- Closes the back of a servo motor, carries the rear bearing and supports the encoder.
- Datum: joint face on the frame, rearward positive; angles from +x toward +y.
- Frame: bore 74 mm; outline of four 49 mm bands, 80 mm across. Power leads leave on +y through a 17 mm notch.
- Four M4 screws clamp it, on an 82 mm circle at 30° and every 90°; heads 7 mm across and 4 mm high, below the cap's gasket at 6 mm.
- Bearing 32 x 9 mm, from −4 to 5 mm, free to slide but not to creep. Behind it sit a spring washer and shim, 1.8 mm together.
- Encoder mount: M3 at x = ±29.5 mm, seat at 13.7 mm.
- Cap: four M3 on the 82 mm circle at 60° and every 90°, seats at 6.8 mm; its bosses start at 34 mm radius.
- An M4 earth terminal inside, at 28 mm radius and 294°; its seat faces the motor at 1 mm.
- Bearing load up to 370 N, of which 200 N turns; 105 °C.
- 30,000 a year.

Posts, pads, hub and centring ring on one plate call for a die casting, here in A380. One chucking then turns the 73.95 mm spigot, the joint face and the 32.01 mm bearing bore, so the bearing runs true to the frame.

The bore ends in a floor at 6.8 mm, which backs the shim. Two grooves, 33.7 mm across, take O-rings of 1 mm cord. They are squeezed 15% on the bearing and stop it creeping while it slides.

The web is 4 mm thick. Corner notches sink the M4 heads to 2 mm above the joint; the metal below them rests on the frame and is only compressed. Two posts rise to 13.7 mm for the encoder mount. Four pads, 0.8 mm high, stop the cap, so the gasket's squeeze does not depend on screw torque. A ring, 67.6 mm across at its foot, centres the cap with about 0.3 mm of play all round. The spigot is cut away on +y for the leads.

The model, in FreeCAD:

```python
"""Rear bracket.

It is built with z = 0 on the joint face; names that end in _Z or _ZS count from the motor's flange face, 105 mm ahead of it.
"""

import math
import FreeCAD as App
import Part
from FreeCAD import Vector

SIZE = 80
BAND = 49  # the four flat sides, between the corner recesses
WEB_D = 77.6  # floor of the corner recesses; it clears the washers of the M6 mounting bolts
BAND_R, RECESS_R = 2, 3
FRONT_L, FRAME_L, REAR_L = 15, 90, 6
SCREW_CIRCLE, SCREW_ANGLE = 82, 30  # body and cap screws, to either side of each band's middle
STOCK = 0.5
DRAFT, CORE_DRAFT, CAST_R = 1.5, 3, 0.8
LEAD_IN = 0.5
PITCH = {2: 0.4, 2.5: 0.45, 3: 0.5, 4: 0.7}
CLEAR = {2: 2.4, 2.5: 2.7, 3: 3.4, 4: 4.5}
SPIGOT_L, SPIGOT_PLAY, POCKET_D = 2.5, 0.05, 68
REAR_BEARING = (15, 32, 9, 20.4, 4.8)  # 6002; it passes through the stator on the finished rotor, and floats
RING_CHAMFER = 0.3
SEAT_SLIDE = 0.01
REAR_WAVE = (31.6, 26.4, 0.4, 1.6)  # wave washer: outside, inside, sheet, height as fitted
SHIM_T = 0.2
CREEP_GROOVE_D = 33.7
CREEP_GROOVE_W = 1.5
CREEP_PITCH = 4.4
CORE_D = 74
REAR_PARTING, HEAD_NOTCH_R = 2, 5
REAR_HUB_D, REAR_HUB_L, REAR_LIP, REAR_LIP_BORE = 40, 4, 2.5, 24
RING_D, RING_WALL, RING_H = 67.6, 2.2, 2.5  # centres the cap
POST_D, POST_R, POST_HOLE = 7.6, 29.5, (7, 8)  # carry the encoder mount; tapped and drilled depth
PAD_D = 6.6  # the cap stops on four pads
EARTH_R = 28
EARTH_ANGLE = 294
EARTH_BOSS_D = 9
EARTH_BOSS_H = 2
EARTH_PAD_H = 1
GASKET_GAP = 0.8
GROMMET_W = 17
GROMMET_FLANGE = 1.5
MOUNT_T = 0.3
COUPLING_L = 5
SHOULDER_L = 1
REAR_Z = FRONT_L + FRAME_L
REAR_FACE_Z = REAR_Z + REAR_L
REAR_BEARING_Z = REAR_Z - REAR_HUB_L
CREEP_ZS = [REAR_BEARING_Z + (REAR_BEARING[2] + side * CREEP_PITCH) / 2 for side in (-1, 1)]
SHIM_Z = REAR_BEARING_Z + REAR_BEARING[2] + REAR_WAVE[3]
REAR_FLOOR = SHIM_Z + SHIM_T - REAR_Z
STUB_Z = REAR_FACE_Z + 2  # the encoder's shaft stops on this shoulder
HOUSING_Z = STUB_Z + COUPLING_L + SHOULDER_L
POST_H = HOUSING_Z - MOUNT_T - REAR_FACE_Z


def polar(radius, angle):
    return radius * math.cos(math.radians(angle)), radius * math.sin(math.radians(angle))


def slope(angle):
    return math.tan(math.radians(angle))


QUARTERS = (0, 90, 180, 270)
BODY_SCREWS = [polar(SCREW_CIRCLE / 2, SCREW_ANGLE + a) for a in QUARTERS]
CAP_SCREWS = [polar(SCREW_CIRCLE / 2, 90 - SCREW_ANGLE + a) for a in QUARTERS]
POSTS = [(POST_R, 0), (-POST_R, 0)]
EARTH = polar(EARTH_R, EARTH_ANGLE)


def discs(d, z, height, places=((0, 0),)):
    """Upright cylinders that start at z."""
    return [Part.makeCylinder(d / 2, height, Vector(x, y, z)) for x, y in places]


def boss(d, z, height, angle, place=(0, 0)):
    """A round boss from z, downward with a negative height, with a wall that leans in by the angle."""
    length = abs(height)
    return Part.makeCone(d / 2, d / 2 - length * slope(angle), length, Vector(place[0], place[1], z), Vector(0, 0, math.copysign(1, height)))


def core(d, z, height, angle, edge):
    """A drafted round core with a radius round the far end."""
    cone = boss(d, z, height, angle)
    return cone.makeFillet(edge, roots(cone, z + height))


def drafted(outline, z, height, angle):
    """The outline, a function of z and inset, extruded from z with walls that lean in by the angle."""
    return Part.makeLoft([outline(z, 0), outline(z + height, abs(height) * slope(angle))], True, True)


def roots(part, z, limit=SIZE):
    """The full circles at z, with radii below the limit."""
    return [e for e in part.Edges if len(e.Vertexes) == 1 and isinstance(e.Curve, Part.Circle) and abs(e.CenterOfMass.z - z) < 1e-3 and e.Curve.Radius < limit]


def half_section(points):
    """A closed outline of (radius, z), revolved about the axis."""
    corners = [Vector(r, 0, z) for r, z in points]
    return Part.Face(Part.makePolygon(corners + corners[:1])).revolve(Vector(0, 0, 0), Vector(0, 0, 1), 360)


def body_outline(z, inset=0):
    """The section that frame, brackets and cap share: four flat bands and four recesses."""
    side, band, web = SIZE / 2 - inset, BAND / 2 - inset, WEB_D / 2 - inset
    corner, recess = BAND_R - inset, RECESS_R + inset
    # Centre of the recess radius, between the band's flank and the web
    cy = band + recess
    cx = math.sqrt((web + recess) ** 2 - cy ** 2)
    toward_axis = 180 + math.degrees(math.atan2(cy, cx))
    dx, dy = polar(corner, 45)
    mx, my = polar(recess, (270 + toward_axis) / 2)
    ex, ey = polar(recess, toward_axis)
    half = [
        (side, band - corner),
        (side - corner + dx, band - corner + dy),
        (side - corner, band),
        (cx, band),
        (cx + mx, cy + my),
        (cx + ex, cy + ey),
    ]
    quarter = half + [polar(web, 45)] + [(y, x) for x, y in reversed(half)]
    quarter.append((corner - band, side))  # start of the next quarter
    edges = []
    for angle in QUARTERS:
        turn = App.Rotation(Vector(0, 0, 1), angle)
        p = [turn.multVec(Vector(x, y, z)) for x, y in quarter]
        edges += [
            Part.Arc(p[0], p[1], p[2]).toShape(),
            Part.LineSegment(p[2], p[3]).toShape(),
            Part.Arc(p[3], p[4], p[5]).toShape(),
            Part.Arc(p[5], p[6], p[7]).toShape(),
            Part.Arc(p[7], p[8], p[9]).toShape(),
            Part.LineSegment(p[9], p[10]).toShape(),
            Part.Arc(p[10], p[11], p[12]).toShape(),
            Part.LineSegment(p[12], p[13]).toShape(),
        ]
    return Part.Wire(edges)


def rounded_rectangle(x, y, z, length, width, radius):
    """A wire centred on (x, y)."""
    a, b = length / 2 - radius, width / 2 - radius
    centres = [(a, b), (-a, b), (-a, -b), (a, -b)]
    arcs = []
    for (cx, cy), start in zip(centres, QUARTERS):
        arcs.append([Vector(x + cx + dx, y + cy + dy, z) for dx, dy in (polar(radius, start + t) for t in (0, 45, 90))])
    edges = []
    for i, arc in enumerate(arcs):
        edges.append(Part.Arc(*arc).toShape())
        edges.append(Part.LineSegment(arc[2], arcs[(i + 1) % 4][0]).toShape())
    return Part.Wire(edges)


def corner_notches(places, radius, z, height, angle):
    """Room round each screw, open to both outer faces of its band's corner."""
    notches = []
    for x, y in places:
        cx, cy = x + math.copysign(radius, x), y + math.copysign(radius, y)

        def outline(level, inset):
            return rounded_rectangle(cx, cy, level, 4 * radius - 2 * inset, 4 * radius - 2 * inset, radius - inset)

        notches.append(drafted(outline, z, height, angle))
    return notches


def lead_gap(z, inset):
    return rounded_rectangle(0, CORE_D / 2 - 4, z, GROMMET_W + 4 * GROMMET_FLANGE - 2 * inset, 9.6 - 2 * inset, 1.5 - inset)


def drilled(d, depth, z, way=1):
    """A blind tapped hole with the drill's point."""
    core_r = (d - PITCH[d]) / 2
    thread, drill = depth
    return half_section([(0, z), (d / 2, z), (d / 2, z + way * thread), (core_r, z + way * thread), (core_r, z + way * drill), (0, z + way * (drill + core_r / slope(70)))])


def rear_bracket_casting():
    hub_end = -REAR_HUB_L - STOCK
    casting = drafted(body_outline, REAR_PARTING, REAR_L - REAR_PARTING, CORE_DRAFT)
    casting = casting.fuse(drafted(body_outline, REAR_PARTING, -REAR_PARTING - STOCK, CORE_DRAFT)).removeSplitter()
    casting = casting.cut(corner_notches(BODY_SCREWS, HEAD_NOTCH_R, REAR_PARTING, REAR_L - REAR_PARTING, -CORE_DRAFT))
    # Motor side: spigot with a gap for the leads, bearing hub, earth pad
    casting = casting.fuse(boss(CORE_D + 2 * STOCK, -STOCK, STOCK - SPIGOT_L, CORE_DRAFT)).removeSplitter()
    casting = casting.cut(core(POCKET_D + 1, -SPIGOT_L, SPIGOT_L + REAR_PARTING, CORE_DRAFT, CAST_R))
    casting = casting.cut(drafted(lead_gap, -SPIGOT_L, SPIGOT_L + 0.3, CORE_DRAFT))
    casting = casting.multiFuse([
        boss(REAR_HUB_D, REAR_PARTING, hub_end - REAR_PARTING, DRAFT),
        boss(EARTH_BOSS_D, REAR_PARTING, -EARTH_PAD_H, CORE_DRAFT, EARTH),
    ]).removeSplitter()
    casting = casting.makeFillet(LEAD_IN, roots(casting, REAR_PARTING, REAR_HUB_D / 2 + LEAD_IN))
    # Encoder side: bearing lip, centring ring, posts, pads, earth boss
    lip = boss(REAR_HUB_D, REAR_L, REAR_LIP, CORE_DRAFT)
    lean = RING_H * slope(CORE_DRAFT)
    ring = half_section([(RING_D / 2, REAR_L), (RING_D / 2 - 2 * lean, REAR_L + RING_H), (RING_D / 2 - RING_WALL + lean, REAR_L + RING_H), (RING_D / 2 - RING_WALL, REAR_L)])
    casting = casting.multiFuse([lip, ring]).removeSplitter()
    casting = casting.makeFillet(LEAD_IN, roots(casting, REAR_L))
    bosses = [boss(POST_D, REAR_L, POST_H + STOCK, DRAFT, place) for place in POSTS]
    bosses += [boss(PAD_D, REAR_L, GASKET_GAP, CORE_DRAFT, place) for place in CAP_SCREWS]
    bosses.append(boss(EARTH_BOSS_D, REAR_L, EARTH_BOSS_H, CORE_DRAFT, EARTH))
    casting = casting.multiFuse(bosses).removeSplitter()
    # Cores
    casting = casting.cut(core(REAR_BEARING[1] - STOCK, hub_end, REAR_FLOOR + REAR_HUB_L, DRAFT, CAST_R))
    return casting.cut(boss(REAR_LIP_BORE - STOCK, REAR_FLOOR - STOCK, REAR_L + REAR_LIP + STOCK - REAR_FLOOR, CORE_DRAFT))


def make_rear_bracket():
    spigot, bore, hub_end, top = (CORE_D - SPIGOT_PLAY) / 2, (REAR_BEARING[1] + SEAT_SLIDE) / 2, -REAR_HUB_L, REAR_L + POST_H
    bracket = rear_bracket_casting()
    # Joint face and spigot
    bracket = bracket.cut(half_section([(spigot - LEAD_IN, -SPIGOT_L), (spigot, LEAD_IN - SPIGOT_L), (spigot, 0), (SIZE, 0), (SIZE, -SPIGOT_L)]))
    # Hub face, bearing bore, lip and the O-rings' grooves
    bracket = bracket.cut(half_section([(0, hub_end - 1), (POCKET_D / 2, hub_end - 1), (POCKET_D / 2, hub_end), (bore + RING_CHAMFER, hub_end), (bore, hub_end + LEAD_IN), (bore, REAR_FLOOR), (REAR_LIP_BORE / 2, REAR_FLOOR), (REAR_LIP_BORE / 2, top), (0, top)]))
    for z in CREEP_ZS:
        bracket = bracket.cut(discs(CREEP_GROOVE_D, z - REAR_Z - CREEP_GROOVE_W / 2, CREEP_GROOVE_W))
    bracket = bracket.cut(discs(2 * POST_D, top, 2 * STOCK, POSTS))
    for d, places in ((CLEAR[4], BODY_SCREWS), (3, CAP_SCREWS), (4, [EARTH])):
        bracket = bracket.cut(discs(d, hub_end, top - hub_end, places))
    hole = drilled(3, POST_HOLE, top, -1)
    bracket = bracket.cut([hole.translated(Vector(x, y, 0)) for x, y in POSTS])
    return bracket.removeSplitter()


result = make_rear_bracket()
Part.show(result)
```
